Wear in an indexing table's worm drive is taken up by shifting the worm along its axis. This part carries worm and motor, and shifts with them. Datum: the housing's motor-side face.
- Housing: 74 mm bore, 67 mm deep, with four M6 threads 46 mm sideways and 17 mm up or down from the axis. The oil must stay in.
- Travel: 6 mm inward and 2 mm outward, adjustable with the motor fitted, then locked.
- Two angular contact bearings, 35 × 62 × 14 mm, stand back to back, 43 and 47 mm inside the datum. A 52 mm lock nut, 12 mm long, follows; its radial locking screws, 7 mm from its bearing end, must be reachable.
- Shaft seal: 32 × 65 × 10 mm.
- Motor: 80 mm square, mounted 18 mm outside the datum, with 70 mm spigot and four M6 screws on 90 mm.
- Worm thrust: 2.45 kN either way.
- The machine table lies 55 mm below the axis.
- 400 a year.

Worm bearings, seal and motor must stay in line while they shift, so all their seats are in one piece, turned from C45.

A 4 mm rib stands between the two bearings and takes thrust both ways. At its root the shear is 2,450 / (π × 62 × 4) = 3.1 MPa.

The flange is 110 mm across, which puts the four clamping bolts and four M6 set screws beside the 80 mm motor, within reach of a key. The set screws push against the housing and fix the stand-off, and the bolts lock it. A full 110 mm disc would touch the machine table, so the flange is cut to 80 mm in height and clears it by 15 mm.

The O-ring groove begins 5 mm inside the housing's face. Even with the part shifted 2 mm outward, the ring stays in the bore.

An 8 mm radial hole lets a key reach the nut's locking screws. A 4 mm hole underneath drains whatever passes the shaft seal, before it reaches the motor.

The model, in CadQuery:

```python
"""Retainer.

z = 0 is its inner end, 61 mm inside the housing's face; z points to the motor and y down.
FAR (the housing's face) and the places named _Y are measured along the worm from the table's axis.
"""

from math import cos, radians, sin
import cadquery as cq

CLEAR = {4: 4.5, 5: 5.5, 6: 6.6, 8: 9, 10: 11}  # ISO 273 clearance holes
SLIP = 0.03
EDGE = 0.5
GLAND_W = 4
GLAND_H = 2.5


def circle(d, count, start=0):
    """Evenly spaced places on a bolt circle."""
    return [polar(d / 2, start + 360 * k / count) for k in range(count)]


def polar(r, angle):
    return r * cos(radians(angle)), r * sin(radians(angle))


def corners(u, v):
    return [(u, v), (-u, v), (-u, -v), (u, -v)]


def length(steps):
    return sum(long for _, long in steps)


FAR = 115
MOTOR_SQ = 80
MOTOR_SPIGOT = 70
SCREW_SIZE = 6
MOTOR_SCREWS = circle(90, 4, 45)
WORM_BEARING_OD, WORM_BEARING_WIDTH = 62, 14
WORM_SEAL_OD, WORM_SEAL_WIDTH = 65, 10
RETAINER_D, RETAINER_Y, RETAINER_FLANGE, STAND_OFF, RIB = 74, 54, 12, 6, 4
MOTOR_Y = FAR + STAND_OFF + RETAINER_FLANGE
RIB_Y = RETAINER_Y + WORM_BEARING_WIDTH
NUT_Y = RIB_Y + RIB + WORM_BEARING_WIDTH
WORM_SEAL_Y = 122
RETAINER_OUT = [(RETAINER_D - SLIP, FAR + STAND_OFF - RETAINER_Y), (110, RETAINER_FLANGE)]
RETAINER_IN = [(WORM_BEARING_OD, WORM_BEARING_WIDTH), (54, RIB), (WORM_BEARING_OD, WORM_SEAL_Y - WORM_SEAL_WIDTH - RIB_Y - RIB),
               (WORM_SEAL_OD, MOTOR_Y - WORM_SEAL_Y + WORM_SEAL_WIDTH - 4), (MOTOR_SPIGOT, 4)]
RETAINER_GROOVE_Z = 52
RETAINER_SCREWS, JACK_SCREWS = corners(46, 17), corners(48.5, 6)
NUT_GRUB_Z = 7
RETAINER_HOLES = [  # a key reaches the nut's locking screws through the first; what passes the seal drains through the second
    ("XZ", (0, -RETAINER_D / 2, NUT_Y + NUT_GRUB_Z - RETAINER_Y), 8, 8),
    ("ZX", (0, MOTOR_SQ / 2, WORM_SEAL_Y + 3 - RETAINER_Y), 4, 9)]


def contour(steps, side=1, z=0):
    """The (radius, z) line of a stepped outside (side 1) or bore (side -1), with its edges broken."""
    points = []
    for before, step, after in zip([None, *steps], steps, [*steps[1:], None]):
        r, long = step[0] / 2, step[1]
        first, last = (long > 2 * EDGE and (not other or side * (r - other[0] / 2) > EDGE) for other in (before, after))
        points += [(r - side * EDGE, z), (r, z + EDGE)] if first else [(r, z)]
        points += [(r, z + long - EDGE), (r - side * EDGE, z + long)] if last else [(r, z + long)]
        z += long
    return points


groove = (
    cq.Workplane("XY", origin=(0, 0, RETAINER_GROOVE_Z))
    .circle(RETAINER_D / 2)
    .circle(RETAINER_D / 2 - GLAND_H)
    .extrude(GLAND_W)
)

retainer = (
    cq.Workplane("XZ")
    .polyline(contour(RETAINER_OUT) + contour(RETAINER_IN, -1)[::-1])
    .close()
    .revolve(360, (0, 0, 0), (0, 1, 0))
    .cut(groove)
    .intersect(cq.Workplane("XY").box(2 * MOTOR_SQ, MOTOR_SQ, length(RETAINER_OUT), centered=(True, True, False)))
)

retainer = (
    retainer.faces(">Z").workplane(origin=(0, 0, 0))
    .pushPoints(RETAINER_SCREWS)
    .hole(CLEAR[SCREW_SIZE])
    .faces(">Z").workplane(origin=(0, 0, 0))
    .pushPoints(JACK_SCREWS + MOTOR_SCREWS)
    .hole(SCREW_SIZE)
)

for plane, mouth, d, depth in RETAINER_HOLES:
    retainer = retainer.cut(cq.Workplane(plane, origin=mouth).circle(d / 2).extrude(-depth))

result = retainer
```
